- Lifts one corner of a 69 g toy quadcopter. It turns clockwise, seen from above.
- Datum: top of the motor's cap, on the axis, z up.
- Shaft: plain, 1.0 mm, ends at z 5.7 mm with a 0.2 mm bevel. The cap doesn't turn.
- Guard ring: bore radius 28.1 mm at z 1.0, 28.3 mm from z 5.2; its top is at z 5.5.
- Hover: 0.17 N at about 18,000 rpm, with 1.0 mN m.
- Full throttle: up to 0.32 N; the motor can give 2.0 mN m for a moment.
- A child fits it with a thumb, at up to 30 N, and must not be able to push it onto the cap.
- Hits furniture and floors indoors.
- Two per craft, 400,000 a year.

Lift at low power wants the largest disc the ring allows. I take 53 mm, which leaves 1.8 mm at the tips. Two blades twist from 28° at the root to 19° at the tip, with a light camber and a widest chord of 8.5 mm.

PP survives knocks, and moulding gives the twist for nothing. The blades are about 0.75 mm thick so that they fill to the tip, and thin to a 0.3 trailing edge. At full lift each carries 0.16 N some 15.5 mm out from the hub: 2.5 N mm on a root of about 5.3 x 0.84 mm, or 4 MPa.

The shaft goes in 5.0 mm. Three flats on a 0.95 circle crush a little to grip it. A step down to a 0.7 vent stops the hub 0.7 mm above the cap. Unaided, that step would see 30 / 0.4 = 75 MPa at 30 N, and more at its edge, where the shaft's bevelled end lands first, so step and grip need testing.

The part in FreeCAD (millimetres):

```python
"""Propeller A. Turns clockwise, seen from above. It is pressed on a 1 mm shaft until the step in its bore stops it above the cap.
Here z 0 is the hub's lower end, 0.7 mm above the brief's datum."""

import math
import FreeCAD as App
import Part
from FreeCAD import Vector

LEAD_IN = 0.3
POD_TOP_Z = 21.0
CAP_H = 9.5
CAP_TOP = 0.8
PROP_Z = 31.2
HUB_R, HUB_H, HUB_UNDER, STEM_R = 3.0, 8.0, 2.2, 2.1
BLADE_Z, BLADE_CAMBER, BLADE_EDGE = 4.4, 0.06, 0.3  # camber as a share of the chord; the trailing edge's thickness
BLADE = [(1.5, 2.0, 2.0, 28, 1.0), (5, 2.7, 3.0, 27, 0.9), (9.5, 3.3, 3.9, 26, 0.85), (14, 3.4, 4.4, 24, 0.85),
         (19, 3.0, 4.2, 22, 0.8), (23, 2.3, 3.3, 20, 0.8), (25.5, 1.2, 2.0, 19, 0.8), (26.5, 0.2, 0.8, 19, 0.7)]
PROP_BORE, PROP_GRIP_D, PROP_VENT_D = 1.15, 0.95, 0.7  # three crush flats in the bore touch the grip circle
MOTOR_L = 20.0
MOTOR_Z = POD_TOP_Z + CAP_H - CAP_TOP - MOTOR_L
SHAFT_OUT = 6.5


def tan(degrees):
    return math.tan(math.radians(degrees))


def camber_line(row, share):
    """Point of a blade's middle line, at this share of the chord behind the leading edge."""
    radius, leading, trailing, angle, _ = row
    y = share * (leading + trailing) - leading
    return Vector(radius, y,
                  BLADE_Z - y * tan(angle) + 4 * BLADE_CAMBER * (leading + trailing) * share * (1 - share))


def blade():
    """One blade of a clockwise propeller, along +X; its round leading edge, toward -Y, is the high one."""
    fullness = [(0.03, 0.6), (0.1, 0.92), (0.3, 1), (0.65, 1), (0.86, 0.88), (1, 0)]  # share of chord, of thickness
    sections = []
    for row in BLADE:
        thickness = row[-1]
        back, face = ([camber_line(row, share) + Vector(0, 0, side * (thickness * full + BLADE_EDGE * share * (1 - full)) / 2)
                       for share, full in fullness] for side in (1, -1))
        points = [*reversed(face), camber_line(row, 0), *back]
        curve = Part.BSplineCurve()
        curve.interpolate(Points=points, Parameters=[float(i) for i in range(len(points))])
        sections.append(Part.Wire([curve.toShape(), Part.LineSegment(points[-1], points[0]).toShape()]))
    return Part.makeLoft(sections, True, False, False, 8)


one_blade, depth = blade(), MOTOR_Z + MOTOR_L + SHAFT_OUT - PROP_Z

outline = Part.makePolygon([Vector(0, y, z) for y, z in (
    (0, HUB_H), (0, 0), (STEM_R - 0.1, 0), (STEM_R, HUB_UNDER), (HUB_R - 0.05, HUB_UNDER),
    (HUB_R, HUB_H - HUB_R))])
diagonal = HUB_R * math.sqrt(0.5)
dome = Part.Arc(Vector(0, HUB_R, HUB_H - HUB_R),
                Vector(0, diagonal, HUB_H - HUB_R + diagonal),
                Vector(0, 0, HUB_H))
profile = Part.Face(Part.Wire(outline.Edges + [dome.toShape()]))
hub = profile.revolve(Vector(0, 0, 0), Vector(0, 0, 1), 360)

other_blade = one_blade.rotated(Vector(0, 0, 0), Vector(0, 0, 1), 180)
propeller = hub.multiFuse([one_blade, other_blade]).removeSplitter()

# a triangle's corners lie twice as far out as its flats
corners = [Vector(PROP_GRIP_D * math.cos(math.radians(a)), PROP_GRIP_D * math.sin(math.radians(a)), 0)
           for a in (0, 120, 240, 0)]
grip = Part.Face(Part.makePolygon(corners)).extrude(Vector(0, 0, depth))
bore = Part.makeCylinder(PROP_BORE / 2, depth).common(grip)
propeller = propeller.cut(bore)
propeller = propeller.cut(Part.makeCylinder(PROP_VENT_D / 2, HUB_H))
propeller = propeller.cut(Part.makeCone(PROP_GRIP_D / 2 + LEAD_IN, PROP_VENT_D / 2, 2 * LEAD_IN))

result = propeller.removeSplitter()
Part.show(result)
```
